- Pivot for the small link in a pressure gauge. One pin joins the link to the pressure tube's end piece, another to the toothed sector; the same part must serve both.
- Datum: the face that the pin is fitted against; the link lies in front of it.
- Link: 0.5 mm thick, with a 2.5 mm hole. It must turn freely and not come off.
- Tube's end piece: 2 mm hole, 2.3 mm deep; the pin must stay in for good.
- Sector: 1.2 mm thick, with a slot 2.08 mm wide. Here the pin slides up to 0.4 mm during calibration, and must then be fixed from behind. The slot's middle is 3.65 mm from the sector's pivot, and the pointer turns 6.4 times as far as the sector.
- Room in front: 2.1 mm, to the movement's front plate.
- Load: only the force that turns a pointer, but any play shows on the dial unless the hairspring on the pointer's shaft takes it up.
- Dry indoor air in a closed case, 0 to 50 °C.
- Two per gauge, 100,000 a year.

The same stem has to be tight in a hole and free in a slot. At 2.03 mm it presses into the 2 mm hole with 0.03 mm of interference and slides in the 2.08 mm slot with 0.05 mm of clearance. Its end is tapered to start the press.

The stem is 1.3 mm long, so it shows 0.1 mm behind the 1.2 mm sector, where the solder can take hold. Brass suits that joint, and C360 turns quickly in these numbers.

A 2.4 mm journal follows. Its shoulder meets the face and fixes the depth, so pressing can't pinch the link. The journal is 0.7 mm long for a 0.5 mm link, and 0.1 mm smaller than the link's hole: free to turn. Left loose, the two pins' 0.2 mm of play would be 3.1° at the sector and about 20° at the pointer. The hairspring draws the link to one side of both journals, and so keeps this play off the dial.

The 3.4 mm head keeps the link on. It ends 1.2 mm in front of the face, 0.9 mm clear of the front plate.

The model, in build123d:

```python
"""Link pin."""

from build123d import *

TIGHT = 0.03
LINK_T = 0.5
ARBOR_D = 2
LINK_PIN_D = 2.4


def profile(points, plane=Plane.XZ):
    """A closed outline; a third number rounds that corner."""
    with BuildSketch(plane) as sketch:
        Polygon(*[p[:2] for p in points], align=None)
        for x, y, radius in (p for p in points if len(p) == 3):
            fillet(sketch.vertices().sort_by_distance((x, y, 0))[0], radius)
    return sketch.sketch


PIN_TAIL = 1.3
LINK_PIN = [(ARBOR_D / 2 - 0.1, -PIN_TAIL), ((ARBOR_D + TIGHT) / 2, -PIN_TAIL + 0.3), ((ARBOR_D + TIGHT) / 2, 0), (LINK_PIN_D / 2, 0), (LINK_PIN_D / 2, LINK_T + 0.2),
            (1.7, LINK_T + 0.2), (1.7, LINK_T + 0.7)]
outline = LINK_PIN

with BuildPart() as piece:
    revolve(profile([(0, outline[0][1]), *outline, (0, outline[-1][1])]))

result = piece.part
```
